We need a housing for the output bearing of a rover's steering actuator, 8 a year. It hangs under a carrier ring; measure depths downward from that joint.

The carrier is 102 across. Its 78 h6 spigot reaches 3 deep and presses a 0.5 shim, 72 × 78, onto the bearing. On a 91 circle it has six M4 clearance holes from 0°, two for M3 at 30° and 210°, and a slot for a 3 mm dowel at 90°. The M4 screws reach 6 below the joint.

The bearing is a crossed roller type, 60 × 76 × 8, with its top 3.5 deep. Below it comes a 65 × 75 × 5 shaft seal. A turning flange, 80 across, has its upper face 18.5 deep, and nothing may touch it.

The wheel below bends the joint with up to 200 N m. Bearing seat and carrier must be concentric, as the reducer allows 0.03 in all. Fine sand reaches the outside.

Everything here is round and shares one axis, so it is a turned part in 6061-T6. The 76 bearing seat and the 78 H7 register for the carrier are bored in one chucking; the seal's seat follows in soft jaws.

The register's floor lies 3.8 deep, 0.3 below the bearing's top, so the shim presses on the bearing ring and not on the housing. A lip of 71 bore, 1.5 thick, carries the ring from below and parts it from the seal.

The flange is 102 across and 6 thick, which the M4 screws fill with thread. Bending of 200 N m puts 4 × 200 / (6 × 0.091) = 1.5 kN on the most loaded one.

Below the flange the neck narrows to 82 with a 2 mm radius, leaving 3 mm of wall round the bearing. It ends 18 deep, 0.5 short of the turning flange, a gap narrow enough to hinder sand.

CAD program (CadQuery, mm):

```python
"""Steering housing. z points up, and the joint with the carrier lies at z = -6."""

import math
import cadquery as cq

EDGE = 0.5  # lead-in chamfer


def ring(pcd, count, start=0):
    """Points on a bolt circle."""
    angles = [math.radians(start + 360 * k / count) for k in range(count)]
    return [(pcd / 2 * math.cos(a), pcd / 2 * math.sin(a)) for a in angles]


STAGE_D = 102
STAGE_PCD = 91
CARRIER_LOW = -6
CARRIER_SPIGOT = 78
BEARING_TOP = -9.5
SEAL_OD = 75
SEAL_W = 5
STAGE_FACE = CARRIER_LOW
CLOSING_HOLES = ring(STAGE_PCD, 2, 30)
STAGE_DOWEL = ring(STAGE_PCD, 1, 90)
STAGE_DOWEL_D = 3
STAGE_HOLES = ring(STAGE_PCD, 6)
SLEW_OD, SLEW_W = 76, 8  # crossed roller bearing
NECK_D, NECK_TOP, NECK_END, NECK_BLEND = 82, -12, -24, 2
REGISTER_FLOOR = BEARING_TOP - 0.3  # clear of the shim
SLEW_LOW = BEARING_TOP - SLEW_W

housing = (
    cq.Workplane("XZ")
    .moveTo(CARRIER_SPIGOT / 2, STAGE_FACE - EDGE)
    .lineTo(CARRIER_SPIGOT / 2 + EDGE, STAGE_FACE)
    .lineTo(STAGE_D / 2 - 0.3, STAGE_FACE)
    .lineTo(STAGE_D / 2, STAGE_FACE - 0.3)
    .lineTo(STAGE_D / 2, NECK_TOP + 1)
    .lineTo(STAGE_D / 2 - 1, NECK_TOP)
    .lineTo(NECK_D / 2 + NECK_BLEND, NECK_TOP)
    .tangentArcPoint((NECK_D / 2, NECK_TOP - NECK_BLEND), relative=False)
    .lineTo(NECK_D / 2, NECK_END + EDGE)
    .lineTo(NECK_D / 2 - EDGE, NECK_END)
    .lineTo(SEAL_OD / 2 + EDGE, NECK_END)
    .lineTo(SEAL_OD / 2, NECK_END + EDGE)
    .lineTo(SEAL_OD / 2, NECK_END + SEAL_W)
    .lineTo(35.5, NECK_END + SEAL_W)
    .lineTo(35.5, SLEW_LOW)
    .lineTo(SLEW_OD / 2, SLEW_LOW)
    .lineTo(SLEW_OD / 2, REGISTER_FLOOR - EDGE)
    .lineTo(SLEW_OD / 2 + EDGE, REGISTER_FLOOR)
    .lineTo(CARRIER_SPIGOT / 2, REGISTER_FLOOR)
    .close()
    .revolve(360, (0, 0, 0), (0, 1, 0))
)

for points, d in ((STAGE_HOLES, 4), (CLOSING_HOLES, 3), (STAGE_DOWEL, STAGE_DOWEL_D)):
    holes = (
        cq.Workplane("XY", origin=(0, 0, NECK_TOP))
        .pushPoints(points)
        .circle(d / 2)
        .extrude(STAGE_FACE - NECK_TOP)
    )
    housing = housing.cut(holes)

result = housing
```
